Four joints of a robot arm, 4,800 pieces a year, need one removable carrier for motor and electronics, which slides into a 52 mm barrel up to a stop, a step down to 51 mm with a 0.3 mm chamfer. Forward of that stop lie a 4 × 9 × 4 bearing at 0 to 4 mm, a 4 × 13 × 5 bearing at 7.5 to 12.5, and a stator (43 mm, bore 16) at 2.5 to 12.5 with windings 2 mm longer each way; behind it lie the shaft's 4 mm magnet at 0.5 to 3, a 41 mm board with its face at 5, on three M2 screws (36 mm circle; 120°, 210°, 300°), and at 11 a cover with a 41.96 mm spigot and three M2.5 screws (47 mm circle; ±30°, 180°). Plugs enter at 0° and −105°, an encoder's flat lead comes from the front along the barrel's wall at 0°, motor leads pass 12.5 mm out at 180°, an M3 screw through the barrel at 215°, 7.5 mm back, holds 0.78 N m, and the stator's heat must reach the barrel.

Stator and rotor must share an axis, so the stator's seat and both bearing seats are turned in one chucking. 6061 also carries the heat outward.

In front stands a tube of 15.96 mm, on which the stator is bonded; its wall is 1.5 mm round the larger bearing. A shoulder 2.5 mm high at its foot holds the windings 0.5 mm off the floor.

The body is 51.96 mm across, a fit that slides in cold. Retaining compound all over it would hold it for good: 1,500 mm² at about 10 N/mm² make 15 kN, and it lets go only near 250 °C, which ruins the magnets. A dab is no better, as one drop of 30 mm³ fills the whole gap of 0.02 mm. So the body goes in dry, and once the screw at 215° is out, the cover's three threads can pull it out cold for service. The bare gap costs the heat only 0.5 K/W. That screw only has to take 0.78 / 0.026 = 30 N; a low-strength thread locker keeps it in and fills its play in the barrel. Behind the 2 mm floor a ledge carries the board and leaves 3 mm for the parts on its face, or 2 mm under the magnet, which turns in the floor's 7 mm hole. The 42 mm room behind takes the cover's spigot, and its 5 mm wall has space for the M2.5 threads. Notches 13 and 10 mm wide let in the two plugs; the wider one runs on through the floor, for the encoder's lead.

The barrel's step is only 0.5 mm wide, and its chamfer leaves a flat from a radius of 25.8 mm outward. With a 0.3 mm chamfer on the rim too, the cup would have no flat to stop on, and would go 0.12 mm too far before the two met. The barrel's mouth has the lead-in, so the rim's edge is only broken, by 0.1 mm at most: its flat reaches 25.88 mm, and bears on the stop over 0.08 mm. The barrel's designer is asked to keep the corner at the stop's foot no rounder than 0.1 mm, and the stop's chamfer no larger than 0.3 mm.

CAD program (build123d, mm):

```python
"""Stator cup. Seats the small stator and both rotor bearings; the driver lies in its back. It slides into the housing cold, and is turned until its key screw goes in.
The barrel's stop is at z = -34, and forward is +z."""

import math
from types import SimpleNamespace
from build123d import *

SLIP = 0.04
BOND = 0.04
LEAD = 0.3
RIM_LEAD = 0.1  # at most, so that the rim keeps a flat that reaches the barrel's stop; the lead-in is at the barrel's mouth
SEAT_FIT = 0.01
PITCH = {2: 0.4, 2.5: 0.45, 3: 0.5, 4: 0.7, 5: 0.8}  # ISO 261 coarse
LEAD_HOLE = 5
SMALL = SimpleNamespace(
    module=0.4, sun=12, planet=48, ring=108, ring_addendum=0.9, shift=0.3, planet_z=-14.7, planet_h=5, planet_bore=7, axle=4.98, pin=4,  # H7 and f7 for an ISO 2795 bush
    bearing=(30, 41, 5), bearing_z=-6.5, seal=34, face=1, flange_d=33, flange_z=-9.5, screw=3, screw_r=12,
    ring_z=-15.5, ring_h=8, washer_h=1, carrier_d=31, carrier_z=-16.4, carrier_h=1.5, carrier_bore=14, shaft=[(4.55, -21.5), (4, -34.5)], knurl=4.55,
    front_bearing=(4, 13, 5), rear_bearing=(4, 9, 4),
    stator_d=43, stator_bore=16, stack_z=-31.5, stack=10, turns=2, slots=18, poles=20,
    rotor_d=49, yoke_bore=46.6, rotor_z=-31.8, rotor_h=13.5, d=56, bore=51, bolt_r=23.5, bolts=6,
    cup_d=52, cup_z=-34, cup_bore=42, length=45, cover_h=2, board_d=41, board_z=-39, board_h=1.2, board_screw=2, board_screw_r=18,
    encoder=(33, 35, 1.8), encoder_z=-9.4, notch=13, lock_angle=215, lock_z=-41.5, side_screw_y=9, side_screw_z=-3.25,
    sockets=((18, 0), (9.7, 77)), motor_pads=(12.5, 180), pad_pitch=3.6, encoder_socket=(18, -105), loop_r=(15.5, 15.5), tie_angle=-38)
COVER_SCREWS = (-30, 30, 180)
BOARD_SCREWS = (120, 210, 300)
ENCODER_PLUG = (9, 5)
Z = Vector(0, 0, 1)


def polar(r, angle):
    return r * math.cos(math.radians(angle)), r * math.sin(math.radians(angle))


def facing(way, points):
    """Places whose z looks the given way."""
    return [Plane(origin=p, z_dir=way).location for p in points]


def circle_of(r, angles, z, way=Z):
    return facing(way, [(*polar(r, a), z) for a in angles])


def radial(r, angle, z):
    return facing(Vector(polar(1, angle)), [(*polar(r, angle), z)])


def outline(points):
    """A face through corners (x, y) or (x, y, radius)."""
    face = Face(Wire.make_polygon([p[:2] for p in points]))
    for x, y, radius in (p for p in points if len(p) == 3 and p[2]):
        face = face.fillet_2d(radius, [face.vertices().sort_by_distance((x, y, 0))[0]])
    return face if face.normal_at().Z > 0 else -face


def turned(points, mode=Mode.ADD):
    """Revolves a section about z; a corner is (r, z), (r, z, chamfer) or (r, z, 0, radius)."""
    corners = []
    for a, b, c in zip(points[-1:] + points[:-1], points, points[1:] + points[:1]):
        if len(b) == 3:
            corners += [tuple(Vector(b[:2]) + (Vector(p[:2]) - Vector(b[:2])).normalized() * b[2])[:2] for p in (a, c)]
        else:
            corners.append((*b[:2], *b[3:]))
    revolve(Plane.XZ * outline(corners), Axis.Z, mode=mode)


def cut_round(section):
    add(Solid.revolve(Plane.XZ * outline([(0, section[0][1]), *section, (0, section[-1][1])]), 360, Axis.Z), mode=Mode.SUBTRACT)


def drilled(d, depth, lead=0):
    cut_round([(d / 2 + lead, 0), (d / 2, -lead), (d / 2, -depth)] if lead else [(d / 2, 0), (d / 2, -depth)])


def tapped(size, depth):
    """A blind thread, drilled three pitches deeper."""
    core = (size - PITCH[size]) / 2
    cut_round([(size / 2, 0), (size / 2, -depth), (core, -depth), (core, -depth - 3 * PITCH[size])])


def lock_screw(r, longer=0):
    return radial(r, SMALL.lock_angle, SMALL.lock_z - longer)


r, tube, top, floor = (SMALL.cup_d - SLIP) / 2, (SMALL.stator_bore - BOND) / 2, SMALL.stack_z + SMALL.stack, SMALL.cup_z
front, rear, room, step = (SMALL.front_bearing[1] - SEAT_FIT) / 2, (SMALL.rear_bearing[1] - SEAT_FIT) / 2, SMALL.cup_bore / 2, SMALL.board_screw_r - 2
with BuildPart() as cup:
    turned([(front, top, LEAD), (tube, top, LEAD), (tube, SMALL.stack_z), (tube + 1.2, SMALL.stack_z), (tube + 1.2, floor), (r, floor, RIM_LEAD), (r, -SMALL.length),
            (room, -SMALL.length, LEAD), (room, SMALL.board_z), (step, SMALL.board_z), (step, floor - 2), (rear - 1, floor - 2), (rear - 1, floor), (rear, floor),
            (rear, top - SMALL.front_bearing[2]), (front, top - SMALL.front_bearing[2])])
    with Locations(circle_of(SMALL.bolt_r, COVER_SCREWS, -SMALL.length, -Z)):
        tapped(2.5, 7)
    with Locations(circle_of(SMALL.board_screw_r, BOARD_SCREWS, floor)):
        drilled(SMALL.board_screw, floor - SMALL.board_z)
    with Locations((*polar(*SMALL.motor_pads), floor)):  # way for the motor's leads
        drilled(LEAD_HOLE, 2)
    for angle, z, wide in ((0, floor, SMALL.notch), (SMALL.encoder_socket[1], SMALL.board_z, ENCODER_PLUG[0] + 1)):  # room for the harness's plug, and for the encoder's
        with BuildSketch(Plane.XY.offset(z)):
            with PolarLocations(r, 1, angle):
                RectangleRounded(14, wide, 2.1)
        extrude(amount=-SMALL.length - z, mode=Mode.SUBTRACT)
    with Locations(lock_screw(r)):
        drilled(3, r - room + 0.5)

result = cup.part
```
